An ionizing air bar, 32 mm wide and 51 mm high, has an air duct below and an aluminium rail on top. This part closes one end. In mm, y counts from the bar's middle and z from its underside.

- Seal 0.6 MPa with a gasket 18.2 × 17.2 × 3, with an 11.2 hole, centred at z 9, squeezed to 2.4.
- Housing screw ports: bore 2.3, at y ±11.5, z 4.3 and 18.
- Guide the rail by its 3.2 holes, 13 deep, at y ±10, z 46.5. Its end moves between 0.5 and 1.7 behind the housing's.
- Shut its nut slot: 12.5 wide, z 45 to 49.5.
- Clamp an earth link on the housing's end, insulated from the rail: 0.46 thick (0.92 below z 10.5), up to z 40.5, outside y ±10.7 beside the gasket. Its screw head stands out 2.9 at z 35.5.
- On top, brackets start 18.5 from the end.
- 0 to 50 °C; 5,000 a year.

The cap has to hold air, clamp the earth link and guide a rail that slides. A metal cap would join link and rail, so it is moulded in ABS V0, which insulates.

The gasket lies in a recess 2.4 mm deep. The cap's face stops on the housing, so the recess sets the squeeze, not the screw torque. Air pushes with at most 18.2 × 17.2 × 0.6 = 188 N, taken by the four screws round the duct. Behind the gasket the pad is cored 12.7 mm wide, leaving a 2 mm end wall: 0.75 × 0.6 × 6.35² / 2² = 4.5 MPa.

The two top holes are 2.3 mm, so 2.9 mm tapping screws bite in the cap and their shanks slide in the rail's 3.2 mm holes as pins. Between them a 2 mm wall shuts the nut slot.

A sleeve with a 1.1 mm wall surrounds the bar. It is 10.5 mm long round the duct but only 3 mm above, clear of the brackets. All hollows open along the bar, so the mould needs no slides.

The part in build123d (millimetres):

```python
"""Blind cap. X is the brief's y, and Y is its z plus 6.5; Z points away from the housing's end."""

from build123d import *

HALF = 16  # half the width
BOTTOM = 6.5
TOP = 57.5
LOW_R, TOP_R = 3, 2
WALL, PLAY = 2, 0.2
SLIDE = 0.4  # play where something slides along an extrusion
INNER = HALF - WALL
ROOF = 24.5
DUCT_Z = (BOTTOM + ROOF) / 2
GASKET_W = 18.2
GASKET_H = 17.2
GASKET_R = 6.1
GASKET_SEAT = 2.4
GASKET_WALL = 1.3
INSERT_D = 12.7
PILOT_D = 2.3
CLEAR_D = 3.4
SCREW_Y = 11.5
LOW_Z = 10.8
HIGH_Z = 53
TOP_SCREWS = [(side * 10, HIGH_Z) for side in (-1, 1)]
DUCT_SCREWS = [(side * SCREW_Y, z) for z in (LOW_Z, ROOF) for side in (-1, 1)]
CAP_L, COLLAR_L, SLEEVE_T, CAP_DROP, CAP_BEVEL = 8, 1.5, 1.5, 0.7, 2.5
SLEEVE_HIGH, SLEEVE_LOW, STEP_Z = 3, 10.5, 23
SEAT_L, POCKET_Y, POCKET_Z = 4, 6.5, 50
CORE_HOLES, BOSS_R = [(side * 6.2, z) for side in (-1, 1) for z in (9.3, 22.3)], 4.3
STRIP_Z = 15
STRIP_T = 0.46
STRIP_Y = 14.2
TAIL_W = 4
LINK_Y = 15.5
LINK_TOP = 47
LINK_FOOT = STRIP_Z - TAIL_W / 2
JACK_Z = 39.5
UP = (Align.CENTER, Align.CENTER, Align.MIN)
DOWN = (Align.CENTER, Align.CENTER, Align.MAX)


def band(u0, u1, v0, v1, mode=Mode.ADD):
    """A rectangle between its four sides."""
    with Locations(((u0 + u1) / 2, (v0 + v1) / 2)):
        Rectangle(u1 - u0, v1 - v0, mode=mode)


def outline(grow=0):
    """The outer section of the bar."""
    with BuildSketch() as section:
        band(-HALF - grow, HALF + grow, BOTTOM - grow, TOP + grow)
        fillet(section.vertices().group_by(Axis.Y)[0], LOW_R + grow)
        fillet(section.vertices().group_by(Axis.Y)[-1], TOP_R + grow)
    return section.sketch


def cap_outline(grow, drop):
    """The outer section of a cap, bevelled along its lower edges."""
    with BuildSketch() as section:
        band(-HALF - grow, HALF + grow, BOTTOM - drop, TOP + grow)
        chamfer(section.vertices().group_by(Axis.Y)[0], CAP_BEVEL)
        fillet(section.vertices().group_by(Axis.Y)[-1], TOP_R + grow)
    return section.sketch


def gasket_outline(grow=0):
    with BuildSketch() as section:
        with Locations((0, DUCT_Z)):
            RectangleRounded(GASKET_W + 2 * grow, GASKET_H + 2 * grow, GASKET_R + grow)
    return section.sketch


def cap_body():
    """The outside of a cap; Z points away from the housing's end."""
    with BuildPart() as body:
        with BuildSketch(Plane.XY.offset(-SLEEVE_LOW)):
            add(cap_outline(SLEEVE_T, SLEEVE_T))
        extrude(amount=SLEEVE_LOW + COLLAR_L, taper=0.6)
        chamfer(body.edges().group_by(Axis.Z)[-1], 0.5)
        with BuildSketch(Plane.XY.offset(COLLAR_L)):
            add(cap_outline(0, CAP_DROP))
        extrude(amount=CAP_L - COLLAR_L, taper=1)
        fillet(body.edges().group_by(Axis.Z)[-1], 0.5)
        with BuildSketch(Plane.XY.offset(SEAT_L)):  # open corner pockets for the top screws
            with Locations((POCKET_Y, POCKET_Z)):
                RectangleRounded(HALF, HALF, 2, align=Align.MIN)
            mirror(about=Plane.YZ)
        extrude(amount=CAP_L, dir=(0, 0, 1), taper=-1, mode=Mode.SUBTRACT)
        with BuildSketch(Plane.XY.offset(CAP_L)):  # cored from outside, so that a wall shuts the rail's slot
            with Locations((0, POCKET_Z)):
                RectangleRounded(2 * (POCKET_Y - WALL), TOP - WALL - POCKET_Z, 1, align=(Align.CENTER, Align.MIN))
        extrude(amount=WALL - CAP_L, taper=1, mode=Mode.SUBTRACT)
        with Locations([(y, z, SEAT_L) for y, z in DUCT_SCREWS]):
            Cone(3, 3.1, CAP_L - SEAT_L, align=UP, mode=Mode.SUBTRACT)
        with Locations([(y, z, CAP_L) for y, z in CORE_HOLES]):
            Cone(0.9, 1, CAP_L - GASKET_SEAT - WALL, align=DOWN, mode=Mode.SUBTRACT)
    return body.part


def cap_shell(top_hole):
    """The cap before its pad is cored and room is made for the earth link."""
    with BuildPart() as cap:
        add(cap_body())
        with BuildSketch(Plane.XY.offset(-SLEEVE_LOW)):
            add(outline(SLIDE))
        extrude(amount=SLEEVE_LOW, taper=0.6, mode=Mode.SUBTRACT)
        with BuildSketch(Plane.XY.offset(-SLEEVE_LOW)):  # the sleeve is shorter above the duct
            band(-2 * HALF, 2 * HALF, STEP_Z, 2 * TOP)
        extrude(amount=SLEEVE_LOW - SLEEVE_HIGH, taper=1, mode=Mode.SUBTRACT)
        with BuildSketch() as hollow:  # cored between the screw seats and the wall round the gasket
            band(-INNER, INNER, ROOF + BOSS_R, POCKET_Z - SLEEVE_T)
            band(BOSS_R - SCREW_Y, SCREW_Y - BOSS_R, DUCT_Z + GASKET_H / 2 + GASKET_WALL, JACK_Z)
            band(GASKET_W / 2 + GASKET_WALL, INNER, LOW_Z + BOSS_R, ROOF - BOSS_R)
            band(-INNER, -GASKET_W / 2 - GASKET_WALL, LOW_Z + BOSS_R, ROOF - BOSS_R)
            fillet(hollow.vertices(), 1)
        extrude(amount=CAP_L - WALL, taper=1, mode=Mode.SUBTRACT)
        with BuildSketch():  # gasket recess, walled all round
            add(gasket_outline(PLAY / 2))
        extrude(amount=GASKET_SEAT, mode=Mode.SUBTRACT)
        for places, d in ((TOP_SCREWS, top_hole), (DUCT_SCREWS, CLEAR_D)):
            with Locations(places):
                Cone(d / 2 + 0.02, d / 2 - 0.02, SEAT_L, align=UP, mode=Mode.SUBTRACT)
    return cap.part


with BuildPart() as cap:
    add(cap_shell(PILOT_D))
    with BuildSketch():  # the pad is cored to a ring
        with Locations((0, DUCT_Z)):
            Circle(INSERT_D / 2)
    extrude(amount=CAP_L - WALL, taper=1, mode=Mode.SUBTRACT)
    # Room for the earth link, deeper where it is 0.92 thick, outside the wall round the gasket
    for y, top, depth in ((LINK_Y, LINK_TOP, STRIP_T), (STRIP_Y + STRIP_T, LINK_FOOT + TAIL_W, 2 * STRIP_T + SLIDE)):
        with BuildSketch():
            band(-y - SLIDE, y + SLIDE, LINK_FOOT - 1, top + SLIDE)
            add(gasket_outline(GASKET_WALL), mode=Mode.SUBTRACT)
        extrude(amount=depth, dir=(0, 0, 1), mode=Mode.SUBTRACT)

result = cap.part
```
